Visible upper cover of a window cleaning robot; 100,000 a year. Datum: robot's centre on the glass, z away from it.

- Tray below: 220 square, corners R 9.3, ends at z 22. Lip 170 long per side, 2 high, from 107.8 to 108.8 out. Four 2.6 mm screws rise through towers at (±101, ±64), z 38.
- Grip cap: 56 long in y, seat z 62.6; 6 mm bosses at (±13, ±21) to z 57.2. Fingers pull it with 120 N.
- Socket: 8 mm, flat 3.6 off axis, at (72, 84).
- Button ring: 19 mm at (0, -42); its board's screws 15 either side, z 55.
- Speaker: 23 mm at (-87, -46).
- Hold down: battery (31, 83), foam top z 43.5; pump cradle (-61, 83), z 45; rope pin's head (69, 102.5), z 26.2.
- Nozzles: 8 mm hexagons, x ±35, z 22, both y ends.
- Fan motor: 36 mm at (2.8, 0), to z 57.5. Its air must escape.

The shell is one ABS injection moulding with 2.2 mm walls, from a polished cavity because it is the face the owner sees. Its sides lean 2 degrees for release. The four tower bosses stand under that face, so their pilot holes go on to z 53.2, which leaves 1.8 mm, as over the button board's screws. Holes that end at z 51.3 would leave 3.7 mm of solid plastic under the polish where the wall is 2.2 mm, and it would sink as it cools. The bosses' own walls, 2.1 mm thick, can still draw a faint ring there, which the moulder's holding pressure must keep down.

The fan motor sets the height in the middle, so the grip stands there. A well sinks 15 mm below the shoulders on each side of it, and gives the fingers room under the cap. The 120 N leaves through the four tower screws, 30 N each. The cap's screws enter from inside and stay hidden.

Air leaves through 36 slots of 10 x 2.4 mm, about 830 mm² in all. Half lie in the wells and half near the sides, so a hand on the grip can't cover them all.

The wall thickens to 3 mm under the socket, whose hole has a flat against turning. Ribs from the ceiling squeeze the battery's foam by 0.9 mm and the cradle by 0.3 mm. A cross rib stops 0.2 mm above the rope pin's head, so the pin can't climb out.

The part in CadQuery (millimetres):

```python
"""Top shell."""

import math
import cadquery as cq

DRAFT, FINE_DRAFT = 1.0, 0.6
WALL, RIB = 2.2, 1.3
COVE = 1.1  # radius of inside corners, half of the wall
PILOT_D = 2.1
CLEAR_D = 2.9
BOSS_D = 6.0
LEAD_IN = 0.4
SIDES = (-1, 1)  # left, right
QUADRANTS = ((-1, -1), (1, -1), (1, 1), (-1, 1))
BODY, CORNER = 220.0, 100.7  # CORNER: the rollers' axes
BODY_R = BODY / 2 - CORNER
RIB_TOP = 11.5
SPLIT_Z = 22.0
LIP, LIP_HEIGHT, LIP_LENGTH = 1.0, 2.0, 170.0
TOWERS = [(a * 101, b * 64) for a, b in QUADRANTS]  # the shell's screws
TOWER_TOP = 38.0
ROPE_AT = (69.0, 102.5)
ROPE_PIN_HEAD = (6.0, 1.0)
ROPE_BOSS_TOP = 25.2
HEIGHT = 65.0
SHOULDER_Z, SHOULDER_R, SHELL_DRAFT = 55.0, 7.0, 2.0
DISH_SIZE, DISH_R, DISH_Z, DISH_DRAFT = (96.0, 66.0), 16.0, 40.0, 15.0  # finger wells
GRIP_SIZE, GRIP_R, GRIP_EDGE_R, GRIP_DRAFT = (55.0, 126.0), 24.0, 6.0, 6.0
GRIP_CAP_SIZE = (64.0, 56.0)
GRIP_CAP = 2.4
GRIP_BOSS_Z = 57.2
GRIP_SCREW = (13.0, 21.0)
GRIP_SCREWS, GRIP_SEAT_Z = [(a * GRIP_SCREW[0], b * GRIP_SCREW[1]) for a, b in QUADRANTS], HEIGHT - GRIP_CAP
VENT_X, SIDE_VENT_X, VENT_SIZE, VENT_PITCH, VENTS = 34.5, 90.0, (10.0, 2.4), 4.8, 9
JACK_AT = (72.0, 84.0)
JACK_D = 8.0
JACK_FLAT = 3.6
JACK_SEAT = 3.0
CEILING_Z, GRIP_CEILING_Z = SHOULDER_Z - WALL, HEIGHT - WALL
BUTTON_AT = (0.0, -42.0)
GUIDE_D = 19.0
BUTTON_BOARD_Z = 53.4
BUTTON_SCREW_X = 15.0
SPEAKER_AT = (-87.0, -46.0)
SPEAKER_D = 23.0
SPEAKER_SEAT = 0.8
PUMP_Y = 83.0
CRADLE_X, CRADLE_WIDTH, CRADLE_TOP = (-68.0, -54.0), 20.8, 45.0
NOZZLE_X = 35.0
NOZZLE_LINE_Y = 102.5
HOLDER_HEX = 8.0
BATTERY_AT, BATTERY_SIZE, BATTERY_PAD = (31.0, 83.0), (52.0, 29.0, 29.0), 3.0
BOARD = 1.6


def rect(width, height, radius=0.0):
    sketch = cq.Sketch().rect(width, height)
    return sketch.vertices().fillet(radius).reset() if radius else sketch


def drafted(sketch, z0, z1, draft=0.0):
    """The sketch at its size on z0, narrowing toward z1."""
    solid = cq.Workplane("XY").placeSketch(sketch).extrude(abs(z1 - z0), taper=draft)
    if z1 < z0:
        solid = solid.mirror("XY")
    return solid.translate((0, 0, z0))


def revolved(*points):
    """Points are (radius, z)."""
    return cq.Workplane("XZ").polyline(points).close().revolve(360, (0, 0, 0), (0, 1, 0))


def post(diameter, z0, z1, draft=0.0):
    end = diameter / 2 - abs(z1 - z0) * math.tan(math.radians(draft))
    return revolved((0, z0), (diameter / 2, z0), (end, z1), (0, z1))


def bore(diameter, z0, z1, draft=0.0, lead_in=0.0):
    """The tool for a hole from its mouth on z0."""
    r, way = diameter / 2, math.copysign(1, z1 - z0)
    mouth = [(r + lead_in, z0), (r, z0 + way * lead_in)] if lead_in else [(r, z0)]
    return revolved((0, z0), *mouth, (r - abs(z1 - z0) * math.tan(math.radians(draft)), z1), (0, z1))


def placed(tool, points):
    """A copy of the tool at each of the points."""
    return cq.Workplane("XY").pushPoints(points).eachpoint(lambda loc: tool.val().moved(loc))


def screw_bosses(body, points, root, top, floor):
    """Bosses with the pilot holes of thread-forming screws, cored from their top to floor."""
    return (
        body
        .union(placed(post(BOSS_D, root, top, FINE_DRAFT), points))
        .cut(placed(bore(PILOT_D + 0.05, top, floor, FINE_DRAFT, LEAD_IN), points))
    )


def soft_block(sketch, z0, z1, draft, radius):
    """A drafted block with the edge on z1 rounded."""
    return drafted(sketch, z0, z1, draft).faces(">Z" if z1 > z0 else "<Z").edges().fillet(radius)


def polar(radius, degrees):
    return radius * math.cos(math.radians(degrees)), radius * math.sin(math.radians(degrees))


def vent_grid(x):
    return [(side * x, (k - (VENTS - 1) / 2) * VENT_PITCH) for side in SIDES for k in range(VENTS)]


def shell_form(inset):
    """The shell's outside, or with inset its room: shoulders, two finger wells and the grip between them"""
    grip = rect(GRIP_SIZE[0] - 2 * inset, GRIP_SIZE[1] - 2 * inset, GRIP_R - inset)
    seat = rect(GRIP_SIZE[0], GRIP_CAP_SIZE[1] + 0.4 + 2 * inset)
    outline = rect(BODY - 2 * inset, BODY - 2 * inset, BODY_R - inset)
    dish = rect(DISH_SIZE[0] + 2 * inset, DISH_SIZE[1] + 2 * inset, DISH_R + inset)
    reach = DISH_SIZE[0]
    form = (
        soft_block(outline, SPLIT_Z, SHOULDER_Z - inset, SHELL_DRAFT, SHOULDER_R - inset)
        .cut(soft_block(dish, SHOULDER_Z, DISH_Z - inset, DISH_DRAFT, 4 + inset))
        .faces(">Z")
        .edges(cq.selectors.BoxSelector((-reach, -reach, 0), (reach, reach, HEIGHT)))
        .fillet(max(2.5 - inset, COVE))
        .union(soft_block(grip, DISH_Z - WALL, HEIGHT - inset, GRIP_DRAFT, GRIP_EDGE_R - inset))
    )
    if inset:  # under the grip cap's seat, coved along both its edges
        coved = soft_block(grip, DISH_Z - WALL, GRIP_SEAT_Z - inset, GRIP_DRAFT, COVE + 0.4)
        return form.cut(drafted(seat, HEIGHT, GRIP_SEAT_Z - inset - 2 * COVE, DRAFT).cut(coved))
    # a cove round the grip's root, across the shoulders and through the wells, and the seat for the grip cap
    return (
        form
        .edges(cq.selectors.NearestToPointSelector((0, GRIP_SIZE[1] / 2, SHOULDER_Z)))
        .fillet(COVE)
        .cut(drafted(seat, HEIGHT, GRIP_SEAT_Z, DRAFT))
    )


def make_top_shell():
    body = shell_form(0).cut(shell_form(WALL))

    # rebate for the chassis' lip, notches for the nozzles
    body = body.cut(
        cq.Workplane("XY", origin=(0, 0, SPLIT_Z))
        .polarArray(BODY / 2 - WALL, 0, 360, 4)
        .rect(2 * LIP + 0.2, LIP_LENGTH + 0.4)
        .extrude(LIP_HEIGHT + 0.2)
    )
    # chassis and shell each take half of a nozzle holder's hexagon
    for end in SIDES:
        body = body.cut(
            cq.Workplane("XZ", origin=(0, end * (NOZZLE_LINE_Y + 4), SPLIT_Z))
            .pushPoints([(s * NOZZLE_X, 0) for s in SIDES])
            .polygon(6, (HOLDER_HEX + 0.1) / math.cos(math.radians(30)))
            .extrude(-end * 5)
        )

    # cored into the wall, against sink marks on the polished face
    body = screw_bosses(body, TOWERS, CEILING_Z + 0.4, TOWER_TOP, CEILING_Z + 0.4)

    # air outlets: in the wells, and clear of the hand over the track motors, which the air cools
    vent = rect(*VENT_SIZE, 1)
    body = body.cut(placed(drafted(vent, DISH_Z + 2, DISH_Z - WALL - 0.1, DRAFT), vent_grid(VENT_X)))
    body = body.cut(placed(drafted(vent, SHOULDER_Z, CEILING_Z, DRAFT), vent_grid(SIDE_VENT_X)))

    # sockets for the grip cap's bosses
    body = (
        body
        .union(placed(post(BOSS_D + 3.4, GRIP_SEAT_Z - WALL, GRIP_BOSS_Z - 2, FINE_DRAFT), GRIP_SCREWS))
        .cut(placed(bore(BOSS_D + 0.2, GRIP_SEAT_Z, GRIP_BOSS_Z, FINE_DRAFT, LEAD_IN), GRIP_SCREWS))
        .cut(placed(bore(CLEAR_D, GRIP_BOSS_Z, GRIP_BOSS_Z - 2), GRIP_SCREWS))
    )

    # seat for the DC socket, with a flat against turning
    flat = JACK_FLAT + 0.1
    jack_section = (
        cq.Sketch()
        .circle(JACK_D / 2 + 0.1)
        .push([((flat + JACK_D) / 2, 0)])
        .rect(JACK_D - flat, 2 * JACK_D, mode="s")
        .reset()
    )
    body = (
        body
        .union(placed(post(28, CEILING_Z, SHOULDER_Z - JACK_SEAT, 70), [JACK_AT]))
        .cut(placed(drafted(jack_section, SHOULDER_Z, SHOULDER_Z - JACK_SEAT), [JACK_AT]))
    )

    # cross rib that keeps the rope's pin in
    cross = cq.Sketch().rect(7, 1.6).push([(0, -1)]).rect(1.6, 5).reset().clean()
    body = body.union(
        placed(drafted(cross, CEILING_Z, ROPE_BOSS_TOP + ROPE_PIN_HEAD[1] + 0.2, FINE_DRAFT), [ROPE_AT])
    )

    # button
    body = body.cut(placed(bore(GUIDE_D + 0.1, HEIGHT, GRIP_CEILING_Z), [BUTTON_AT]))
    button_screws = [(BUTTON_AT[0] + s * BUTTON_SCREW_X, BUTTON_AT[1]) for s in SIDES]
    body = screw_bosses(body, button_screws, GRIP_CEILING_Z, BUTTON_BOARD_Z + BOARD, GRIP_CEILING_Z + 0.4)

    # speaker seat and grille
    r, seat = SPEAKER_D / 2, CEILING_Z - SPEAKER_SEAT
    ring_seat = revolved(
        (r - 1.2, CEILING_Z),
        (r + 1.3, CEILING_Z),
        (r + 1.25, seat - 2),
        (r + 0.1, seat - 2),
        (r + 0.05, seat),
        (r - 1.2, seat),
    )
    grille = (
        cq.Workplane("XY", origin=(*SPEAKER_AT, CEILING_Z))
        .pushPoints([(0, 0), *(polar(4 * ring, 60 * k / ring) for ring in (1, 2) for k in range(6 * ring))])
        .circle(1.6 / 2)
        .extrude(SHOULDER_Z - CEILING_Z)
    )
    body = body.union(placed(ring_seat, [SPEAKER_AT])).cut(grille)

    # ribs that hold the battery and the pump cradle down
    battery_rib = drafted(
        rect(RIB, BATTERY_SIZE[1] - 7), CEILING_Z, RIB_TOP + BATTERY_SIZE[2] + 0.7 * BATTERY_PAD, FINE_DRAFT
    )
    cradle_rib = drafted(rect(RIB, CRADLE_WIDTH - 4), CEILING_Z, CRADLE_TOP - 0.3, FINE_DRAFT)
    return (
        body
        .union(placed(battery_rib, [(BATTERY_AT[0] + d, BATTERY_AT[1]) for d in (-16, 0, 16)]))
        .union(placed(cradle_rib, [(x, PUMP_Y) for x in (CRADLE_X[0] + 3, CRADLE_X[1] - 3)]))
    )


result = make_top_shell()
```
